This is the left longeron of a delivery aircraft, which joins the rear arm to the front decks. Measured from the rear arm's axis, it slopes down 25 degrees for 516 mm, then runs level to 656 mm ahead. Its inner face lies 170 mm from the aircraft's middle, and plates lie on it above and below, 40 mm apart. They are fixed 14 mm outboard of that face, at 28 and 66 mm along the slope and at 496, 570 and 644 mm ahead on the level. Cross walls are riveted to its inner face at 45.5 and 444.5 mm along the slope; skin brackets screw on top at 135 and 461 mm, a winch bridge inside at 236 and 272. The rear rotors lift with up to 190 N at the arm. A separate 3 x 36 mm aluminium plate may bridge the bend. 100 are needed a year.

Plates above and below, and walls inside, suggest a channel that opens outward: 40 mm high, with 22 mm flanges, folded from 2 mm 5052-H32. Laser and brake need no tooling, and this alloy folds at an inside radius of one thickness.

A folded flange can't turn a corner, so all four flanges stop 9 mm short of the bend, and only the web runs through, 32 mm high. There 190 N at 467 mm gives 89 N m. The web alone would see about 260 MPa, beyond yield at about 190. With the bridging plate the two share it at about 93 MPa, so the web has eight rivet holes for that plate.

The upper flange takes pressed-in M4 nuts, since the upper plates come off. The lower one has plain 4.1 mm rivet holes. Eleven 16 mm holes along the web's middle, where bending is least, save mass and pass cable ties.

CAD program (OpenSCAD, mm):

```openscad
// Left side frame.

$fn = 96;

FRONT_DROP = 218;
DECK_PITCH = 25;
SIDES = [-1, 1];  // left, right
BRACKETS = [135, 461];  // place along the deck
M4_HOLE = 4.5;
RIVET_HOLE = 4.1;
CLINCH_M4 = 5.4;
DECK_GAP = 40;
FRAME_X = 170;
FRAME_T = 2;
FRAME_FLANGE = 22;
FRAME_BOLT_X = 184;
FRAME_FROM = 18;
FRAME_TO = 656;
KNEE_GAP = 9;
FRAME_WINDOW = 16;
REAR_BOLTS_Y = [28, 66];
FRONT_BOLTS_Y = [496, 570, 644];
KNEE_RIVETS = [[466, 498], [486, 526]];
KNEE_ROWS = 16;
FRAME_WINDOWS = [[80, 115, 150, 185, 290, 325, 360, 395], [570, 605, 638]];
BULKHEAD_RIVETS = [15, 15];
BAY_Y = 245;
BAY_L = 366;
LINER_T = 1;
LINE_Y = 234;
SHEAVE_D = 16;
SHEAVE_Z = -29;
BRIDGE_LEG_Z = [8, 60];
BRIDGE_BOLTS = 36;
LINE_D = 1.2;
BAY_END = BAY_L / 2 + 0.5 + LINER_T;  // from the bay's middle to each bulkhead
KNEE_Y = FRONT_DROP / sin(DECK_PITCH);
SHEAVE_R = (SHEAVE_D + LINE_D) / 2;
WINCH_Y = LINE_Y + SHEAVE_Z - SHEAVE_R;
BRIDGE_Y = (WINCH_Y + (BRIDGE_LEG_Z[0] + BRIDGE_LEG_Z[1]) / 2) / cos(DECK_PITCH);  // where the bridge's legs cross the side frames
eps = 0.5;

// [y, z] of a point given level with the front arms
function front_point(y, z) = [
    y * cos(DECK_PITCH) - (z - FRONT_DROP) * sin(DECK_PITCH),
    y * sin(DECK_PITCH) + (z - FRONT_DROP) * cos(DECK_PITCH)
];

module front_in_deck() {
    rotate([DECK_PITCH, 0, 0]) translate([0, 0, -FRONT_DROP]) children();
}

module rounded(size, r) {
    offset(r = r) offset(delta = -r) translate([0, -size[1] / 2]) square(size);
}

// Sheet bent to a U with an inside radius of one thickness: its back on x = 0, its legs toward +x.
module channel(width, depth, t) {
    intersection() {
        translate([0, -width / 2]) square([depth, width]);
        difference() {
            rounded([depth + 4 * t, width], 2 * t);
            translate([t, 0]) rounded([depth + 4 * t, width - 2 * t], t);
        }
    }
}

module rail(from, to) {
    translate([FRAME_X, to, 0]) rotate([90, 0, 0])
        linear_extrude(to - from) channel(DECK_GAP, FRAME_FLANGE, FRAME_T);
}

module web_hole(d, y, z = 0) {
    translate([0, y, z]) rotate([0, 90, 0]) cylinder(d = d, h = 2 * FRAME_X);
}

module clinch_hole(y) {
    translate([FRAME_BOLT_X, y, 0]) cylinder(d = CLINCH_M4, h = DECK_GAP);
}

module bolt_seat(y) {
    clinch_hole(y);
    translate([FRAME_BOLT_X, y, -DECK_GAP]) cylinder(d = RIVET_HOLE, h = DECK_GAP);
}

// Windows, knee rivets and bolts of one leg of the frame.
module leg_holes(windows, rivets, bolts) {
    for (y = windows) web_hole(FRAME_WINDOW, y);
    for (y = rivets, s = SIDES) web_hole(RIVET_HOLE, y, s * KNEE_ROWS / 2);
    for (y = bolts) bolt_seat(y);
}

// A channel with a knee: it slopes along the bay, and runs level between the front decks.
module right_side_frame() {
    slope_to = KNEE_Y - KNEE_GAP;
    level_from = FRONT_DROP / tan(DECK_PITCH) + KNEE_GAP;
    web = DECK_GAP / 2 - 2 * FRAME_T;
    mitre = [KNEE_Y + web * tan(DECK_PITCH / 2), -web];

    difference() {
        union() {
            rail(FRAME_FROM, slope_to);
            front_in_deck() rail(level_from, FRAME_TO);
            // the knee's web, running into both channels
            translate([FRAME_X, 0, 0]) rotate([90, 0, 90]) linear_extrude(FRAME_T)
                polygon([
                    [slope_to, web],
                    [slope_to - eps, web],
                    [slope_to - eps, -web],
                    mitre,
                    front_point(level_from + eps, -web),
                    front_point(level_from + eps, web),
                    front_point(level_from, web)
                ]);
        }
        leg_holes(FRAME_WINDOWS[0], KNEE_RIVETS[0], REAR_BOLTS_Y);
        front_in_deck() leg_holes(FRAME_WINDOWS[1], KNEE_RIVETS[1], FRONT_BOLTS_Y);
        for (s = SIDES) web_hole(M4_HOLE, BRIDGE_Y + s * BRIDGE_BOLTS / 2);
        for (e = SIDES, s = SIDES)
            web_hole(RIVET_HOLE, BAY_Y + e * (BAY_END + BULKHEAD_RIVETS[0]), s * BULKHEAD_RIVETS[1] / 2);
        for (y = BRACKETS) clinch_hole(y);
    }
}

mirror([1, 0, 0]) right_side_frame();
```
